A 470 W servo motor needs 64,000 of these sheets a year, 160 to a stack 80 mm long. The stack goes into an aluminium housing bored 80 mm and heated to 180 °C, and must be tight once cold; a 2.5 mm pin through the housing wall reaches to 38 mm from the axis and holds the torque when the motor is hot. Inside turns a six-pole magnet rotor of 39.1 mm diameter. Nine coils of 46 turns, each turn two 0.65 mm wires, fill 18 slots with one coil side apiece, in 0.25 mm paper.

Sixty-four thousand a year pays for a progressive die, so the outline can be whatever the magnetics want. The sheet is 0.5 mm M400-50A.

A 40 mm bore leaves a 0.45 mm air gap. The outside is 80.1 mm, 0.1 tight. Heated by 160 K, the housing opens by 80 x 23e-6 x 160 = 0.29 mm, so the stack drops in.

Teeth are 3.4 mm wide with parallel sides, so they carry the same flux density along their length. Each slot then has about 86 mm² for 92 wires, or 30.5 mm² of copper, which leaves room for paper and hand winding. The slot mouth is 2 mm.

The pin's notch, 2.6 wide and 2.2 deep, lies behind a tooth. Behind a slot it would cut the 5 mm of back iron to 2.9. It also lines up the sheets for stacking.

The part in FreeCAD (millimetres):

```python
"""Lamination."""

import math

import FreeCAD as App
import Part
from FreeCAD import Vector

EDGE = 0.3  # broken edge
SHRINK = 0.1  # of the stack in its housing, which is heated to 180 C to take it; 0.03 is left when the motor is hot
BORE = 80
LAMINATION_T = 0.5
SLOTS = 18
STACK_D = BORE + SHRINK
STACK_BORE = 40
TOOTH_W, SLOT_IN, SLOT_OUT, SLOT_R, SLOT_NECK_R, SLOT_MOUTH = 3.4, 21.4, 35, 2, 0.6, 2
STACK_TURN = 180 / SLOTS  # half a slot pitch: from the slot on +x to the tooth beside it
STACK_NOTCH_W, STACK_NOTCH = 2.6, 2.2  # behind that tooth: lines up the slots in the stacking jig, and takes the stator pin

ORIGIN = Vector(0, 0, 0)
Z = Vector(0, 0, 1)


def upright_edges(shape):
    return [e for e in shape.Edges if abs(e.CenterOfMass.z - LAMINATION_T / 2) < 1e-3]


def slot_outline():
    """One winding slot, on +x, between teeth with parallel sides."""
    half = math.radians(180 / SLOTS)
    sides = [(x, x * math.tan(half) - TOOTH_W / 2 / math.cos(half)) for x in (SLOT_IN, SLOT_OUT)]
    points = [Vector(x, -y, 0) for x, y in sides] + [Vector(x, y, 0) for x, y in sides[::-1]]
    slot = Part.Face(Part.makePolygon(points + points[:1])).extrude(Vector(0, 0, LAMINATION_T))
    for x, radius in ((SLOT_OUT, SLOT_R), (SLOT_IN, SLOT_NECK_R)):
        slot = slot.makeFillet(radius, [e for e in upright_edges(slot) if abs(e.CenterOfMass.x - x) < 1e-3])
    return slot


def stack_notch():
    notch = Part.makeBox(2 * STACK_NOTCH, STACK_NOTCH_W, LAMINATION_T,
                         Vector(STACK_D / 2 - STACK_NOTCH, -STACK_NOTCH_W / 2, 0))
    notch = notch.makeFillet(EDGE, upright_edges(notch))
    return notch.rotated(ORIGIN, Z, -STACK_TURN)


# the seam of the disc lies in the notch
lamination = Part.makeCylinder(STACK_D / 2, LAMINATION_T).rotated(ORIGIN, Z, -STACK_TURN)
lamination = lamination.cut(Part.makeCylinder(STACK_BORE / 2, LAMINATION_T))

slot = slot_outline()
mouth = Part.makeBox(2 * SLOT_MOUTH, SLOT_MOUTH, LAMINATION_T, Vector(SLOT_IN - SLOT_MOUTH, -SLOT_MOUTH / 2, 0))
slot = slot.fuse(mouth).removeSplitter()
slots = [slot.rotated(ORIGIN, Z, i * 360 / SLOTS) for i in range(SLOTS)]
lamination = lamination.cut(slots + [stack_notch()])

result = lamination.removeSplitter()
Part.show(result)
```
